A slotted sheet guards a chiller's fan from below. Someone reaching in through an open side could push it up into the rotor, so it needs a stiffener across its middle.
- The sheet is 1.5 mm steel, 650 × 570 mm. Its slots fill a circle of 264 mm radius and run across the 650 mm direction.
- A solid band 23 mm wide runs along the middle in the 650 mm direction. The stiffener is fixed to its underside.
- The rotor turns 14.5 mm above the sheet, the blade tips about 11 mm.
- A hand may push up with 100 N at the centre.
- Air flows up through the slots, and as few as possible may be covered.
- 400 a year.

Stiffness is what counts: 100 N at the centre must not use up the 14.5 mm to the rotor. An angle of 2 mm galvanised sheet, 20 mm wide with an 18 mm leg hanging down, has a second moment of about 2,140 mm⁴. Held at its ends it gives 48 × 210,000 × 2,140 / 620³ = 90 N/mm, so the push bends it by 1.1 mm, to which the give of the sheet at its ends is added. A flat strip 20 × 2 mm would give 0.6 N/mm.

The 20 mm leg fits within the solid band, so it covers no slot and lies flat for spot welds. The other leg stands edge-on to the air.

It is 620 mm long. That takes it past the slotted circle on both sides, on to solid sheet, and it supports every thin web between the slots near its middle.

One laser-cut strip and one bend suit 400 a year.

CAD program (build123d, mm):

```python
"""Deck rib."""

from build123d import *

SHEET = 1.5
BRACKET_T = 2
DECK_RIB = (20, 18, 620)


def outline(*points):
    """A closed outline through (x, y) or (x, y, corner radius)."""
    with BuildSketch() as sketch:
        with BuildLine():
            Polyline(*[p[:2] for p in points], close=True)
        make_face()
        for p in points:
            if len(p) > 2:
                fillet(sketch.vertices().sort_by_distance((*p[:2], 0))[0], p[2])
    return sketch.sketch


def folded(t, *line):
    """The section of a sheet that lies to the left of the line, bent to an inside radius of one thickness."""
    points = [Vector(p) for p in line]
    lefts = [(b - a).normalized().rotate(Axis.Z, 90) for a, b in zip(points, points[1:])]
    face, back = [], []
    for p, before, after in zip(points, [lefts[0], *lefts], [*lefts, lefts[-1]]):
        q, turn = p + (before + after) * (t / (1 + before.dot(after))), before.cross(after).Z
        on_face, on_back = ((), ()) if abs(turn) < 1e-6 else ((2 * t,), (t,)) if turn > 0 else ((t,), (2 * t,))
        face.append((p.X, p.Y, *on_face))
        back.append((q.X, q.Y, *on_back))
    return outline(*face, *back[::-1])


def prism(sketch, plane, start, end, mode=Mode.ADD):
    extrude(plane.offset(start) * sketch, end - start, dir=plane.z_dir, mode=mode)


def angle(flat, leg, length, t=SHEET):
    """An angle along x: its top face lies on z = 0 toward +y, its leg hangs at y = 0."""
    with BuildPart() as p:
        prism(folded(t, (flat, 0), (0, 0), (0, -leg)), Plane.YZ, -length / 2, length / 2)
    return p.part


result = angle(*DECK_RIB, BRACKET_T)
```
